I need the carrier that holds an optical encoder on the axis of a servo motor. Z 0 is its front face, toward the motor; angles run from +X toward +Y.

The encoder weighs 60 g and sits on the rear face. It has a pilot 19.98 mm across and 2 high, and three M3 threads on a 28 mm circle from 90°. The module's cover has a 72 mm bore and three posts behind the carrier, with M3 threads on a 63 mm circle from 30°. In front, a fixed ring of 65 to 72 mm diameter comes within 0.5 mm of Z 0, so nothing may stand out there. The sensor's lead passes at radius 28.3, 210°, in a bush that needs a 7 mm hole. The coupling to the motor shaft allows only 0.2 mm of offset. 20,000 a year.

With 0.2 mm of offset allowed for the whole chain, this plate should use up little of it. Its rim, 71.92 mm, and the 20 mm bore for the encoder's pilot are therefore finished in one set-up. The rest is a simple blank from 5052-H32 sheet.

Three millimetres is stiff enough for a 60 g encoder, and is deeper than the encoder's 2 mm pilot.

The screws into the cover lie at 31.5 mm radius, so their heads reach under the fixed ring in front. Only 0.5 mm is free there, and they are countersunk from the front, 6.9 mm across.

The encoder's own screws sit further in, where the ring leaves room, and pass through plain 3.4 mm holes. The lead's hole is 7 mm at 210°. The blank is tumbled to take off its burrs.

The part in CadQuery (millimetres):

```python
"""Encoder plate."""

import math
import cadquery as cq

CLEARANCE = {2.5: 2.9, 3: 3.4, 4: 4.5, 5: 5.5}
COVER_SPIGOT_D = 72
WAY_D, WAY_R, WAY_ANGLE = 7, 28.3, 210  # passes the temperature sensor's plug
PLATE_T = 3
PLATE_PLAY = 0.08
PLATE_PCD = 63
PLATE_SCREW = (3, 10)
PLATE_ANGLE = 30
ENCODER_PILOT = (20, 2)
ENCODER_PCD = 28
ENCODER_SCREW = (3, 8)


def polar(radius, angle):
    return radius * math.cos(math.radians(angle)), radius * math.sin(math.radians(angle))


def spaced(pcd, count, first=0):
    """Points evenly spaced on a pitch circle."""
    return [polar(pcd / 2, first + 360 * k / count) for k in range(count)]


PLATE_SINK = 6.9  # for an ISO 10642 M3 head

plate = (
    cq.Workplane("XY")
    .circle((COVER_SPIGOT_D - PLATE_PLAY) / 2)
    .circle(ENCODER_PILOT[0] / 2)
    .extrude(PLATE_T)
    .faces(">Z").workplane(origin=(0, 0, 0))
    .pushPoints(spaced(ENCODER_PCD, 3, 90))
    .hole(CLEARANCE[ENCODER_SCREW[0]])
    .faces(">Z").workplane(origin=(0, 0, 0))
    .pushPoints([polar(WAY_R, WAY_ANGLE)])
    .hole(WAY_D)
    # seen from below, angles run the other way
    .faces("<Z").workplane(origin=(0, 0, 0))
    .pushPoints(spaced(PLATE_PCD, 3, -PLATE_ANGLE))
    .cskHole(CLEARANCE[PLATE_SCREW[0]], PLATE_SINK, 90)
)

result = plate
```
